Below the lens of a quadcopter's camera, a round aluminium bar, 5 mm in diameter, ties two cage plates together whose inner faces are 24 mm apart. Design the cover that shields this bar from twigs, gravel and gate poles. It is pushed on from one end before the second plate is fitted, and must neither turn nor rattle in flight. The lens's rim comes within 4.5 mm of the bar's axis. The aircraft flies outdoors in dry weather at 0 to 40 °C, and 5,000 covers are needed a year.

A cover that takes knocks and grips without glue should be elastic, so it is moulded in TPU. It is 24 mm long and fills the bar between the plates.

Outside it is a hexagon, 6.6 mm across flats. Its corners lie 3.8 mm from the axis, which leaves about 0.7 mm to the lens. Two opposite corners also give the mould its parting line, where a trace of flash does not show on a flat.

The bore is 4.75 mm in the middle and 4.98 mm at the ends. It is thus tightest half way along, where 0.25 mm of stretch holds it on the 5 mm bar, and it starts easily at either end. The same taper lets two slides, one from each end, draw out of the bore.

CAD program (CadQuery, mm):

```python
"""Chin bumper."""

import math

import cadquery as cq

CAGE_X = 12
CHIN_FLATS = 6.6
BUMPER_BORE = (4.75, 4.98)


def bumper_bore():
    """Tight on the standoff, most in the middle; drafted toward both ends."""
    middle, end = (bore / 2 for bore in BUMPER_BORE)
    return (
        cq.Workplane("XZ")
        .polyline([(0, 0), (end, 0), (middle, CAGE_X), (end, 2 * CAGE_X), (0, 2 * CAGE_X)])
        .close()
        .revolve(360, (0, 0, 0), (0, 1, 0))
    )


bumper = (
    cq.Workplane("XY")
    .polygon(6, CHIN_FLATS / math.cos(math.pi / 6))
    .extrude(2 * CAGE_X)
    .cut(bumper_bore())
)

result = bumper
```
